A short belt conveyor on a robot carries crates of up to 20 kg. Between its two rollers the belt needs something to slide on. Design the support for one half of its width; the other half gets the same piece.

Datum: the front roller's axis and the belt's centreline. The rollers are 56 across and 660 apart. The belt is 400 wide, and a guide rib under its middle, 6 wide and 4 high, must run free. Two square bars, 25 wide, cross below at 90 and 536 behind the front roller, with their tops 5.5 below the belt's underside. They carry the piece. To fit a new belt, the rear roller is slid up to 12 forward.

The belt's fabric side rubs on it all day, in a damp store. Keep it light. 1,600 a year.

The belt must slide on something flat, with no edge or screw head to catch it. A 5 mm sheet of 5052 on the two bars comes 0.5 below the belt's underside, so the rollers carry the belt at the ends and the sheet takes over under a crate.

Half a crate is about 100 N. Spread over the 446 between the bars, it bends the sheet by 5 × 100 × 446³ / (384 × 70,000 × 2,000) = 0.8 mm, which the belt follows.

Each piece is 192 wide. It starts 6 from the centreline, so the pair leaves 12 for the guide rib, and ends 2 inside the belt's edge. Its length of 582 leaves 6 to the front roller and 16 to the rear one. Four countersunk M4 holes, 120 apart across, keep the heads below the surface. It is laser-cut, drilled and countersunk, its top rim is milled round with a radius cutter, and then it is anodised against wear and damp.

The top rim has a radius of 2 all round, corners included. With square edges at the two ends, the belt's fabric would drag over them. Under a crate it comes down by 0.5 to the sheet, so it meets the round and not an edge.

The model, in build123d:

```python
"""Slider bed.

x runs forward, with the front roller's axis at x = 786. y = 0 is the piece's own middle, 102 from the belt's centreline.
z = 0 is its underside, on the bars."""

import math
from typing import NamedTuple
from build123d import *

X, Y, Z, ORIGIN = Vector(1, 0, 0), Vector(0, 1, 0), Vector(0, 0, 1), Vector(0, 0, 0)
CUT = Mode.SUBTRACT
PITCH = {3: 0.5, 4: 0.7, 5: 0.8, 6: 1, 8: 1.25, 10: 1.5, 12: 1.75, 16: 2, 20: 2.5}
TAP_DRILL = {3: 2.5, 4: 3.3, 5: 4.2, 6: 5, 8: 6.8, 10: 8.5, 12: 10.2, 16: 14, 20: 17.5}
CLEAR = {3: 3.4, 4: 4.5, 5: 5.5, 6: 6.6, 8: 9, 10: 11, 12: 13.5, 16: 17.5, 20: 22}
SUNK_HEAD = {3: (6.72, 2, 6.8), 4: (8.96, 2.5, 9)}  # ISO 10642: across, key, countersink
PORT_PITCH = 1
PORT_THREAD = 10


class Holes(NamedTuple):
    """Like holes: their mouths, and the way these face."""
    way: Vector
    points: list
    d: float
    depth: float
    kind: str = "drill"  # drill and tap through pass the wall; tap and ream end in it; ream through; port
    sink: tuple = ()  # counterbore: diameter, depth


def frame(at, way, turn=0):
    """A place whose z points along way."""
    return Plane(at, x_dir=Y if abs(way.X) > 0.9 else X, z_dir=way).location * Rot(0, 0, turn)


def spot(place, *point):
    return (place * Pos(Vector(*point))).position


def heading(place, way):
    return spot(place, way) - place.position


CRATE_W = 400
ROLLER_XS = (126, 786)
BELT_HALF = CRATE_W / 2
BAR_XS = (250, 696)
BED_T = 5
BED_GAP = 12
BED_PITCH = 120
BED_W = BELT_HALF - 2 - BED_GAP / 2
BED_HOLES = Holes(Z, [Vector(x, side * BED_PITCH / 2, BED_T) for x in BAR_XS for side in (-1, 1)], CLEAR[4], BED_T)


def outline(plane, corners, r=0):
    """A polygon with rounded corners; a corner's third number is its own radius."""
    with BuildSketch(plane) as sketch:
        Polygon(*[tuple(corner[:2]) for corner in corners], align=None)
        for corner in corners:
            if radius := corner[2] if len(corner) > 2 else r:
                fillet(sketch.vertices().sort_by_distance((*corner[:2], 0))[0], radius)
    return sketch.sketch


def box(u0, u1, v0, v1):
    return [(u0, v0), (u1, v0), (u1, v1), (u0, v1)]


def across(axis, at):
    """The sketch plane across an axis: (y, z) across x, (x, z) across y, (x, y) across z."""
    return Plane.YZ.offset(at) if axis == X else Plane.XZ.offset(-at) if axis == Y else Plane.XY.offset(at)


def prism(axis, corners, start, end, r=0, edge=0, taper=0, mode=Mode.ADD, place=Location()):
    """Extrudes an outline along an axis; edge rounds its far rim."""
    way = axis * math.copysign(1, end - start)
    with BuildPart() as feature:
        face = outline(across(axis, start), corners, r).face()
        extrude(face if face.normal_at().dot(way) > 0 else -face, abs(end - start), taper=taper)
        if edge:
            fillet(feature.faces().sort_by(Axis(ORIGIN, way))[-1].edges(), edge)
    add(place * feature.part, mode=mode)


def turned(profile, place=Location(), mode=Mode.ADD):
    """Revolves a profile of (radius, z) about the place's z."""
    revolve(place * outline(Plane.XZ, profile), Axis(place.position, heading(place, Z)), mode=mode)


def drill(*groups):
    down = (Align.CENTER, Align.CENTER, Align.MAX)
    for holes in groups:
        with Locations(*[frame(point, holes.way) for point in holes.points]):
            Cylinder(holes.d / 2, PORT_THREAD if holes.kind == "port" else holes.depth, align=down, mode=CUT)
            if holes.kind == "port":
                Cylinder((holes.d - PORT_PITCH) / 2, holes.depth, align=down, mode=CUT)
            if holes.kind == "tap":
                Cylinder(TAP_DRILL[holes.d] / 2, holes.depth + 2 * PITCH[holes.d], align=down, mode=CUT)
            if holes.kind == "ream":
                core = round(holes.d - 0.3, 1)
                Cylinder(core / 2, holes.depth + 0.5, align=down, mode=CUT)
                with Locations(-Z * (holes.depth + 0.5)):  # the drill's point
                    Cone(0, core / 2, 0.3 * core, align=down, mode=CUT)
            if holes.sink:
                Cylinder(holes.sink[0] / 2, holes.sink[1], align=down, mode=CUT)


def countersink(holes, size):
    r = SUNK_HEAD[size][2] / 2
    drill(holes)
    for point in holes.points:
        turned([(0, 0), (r, 0), (0, -r)], frame(point, holes.way), CUT)


with BuildPart() as piece:
    prism(Z, box(ROLLER_XS[0] + 44, ROLLER_XS[1] - 34, -BED_W / 2, BED_W / 2), 0, BED_T, r=5, edge=2)  # the belt's fabric runs over the rim
    countersink(BED_HOLES, 4)

result = piece.part
```
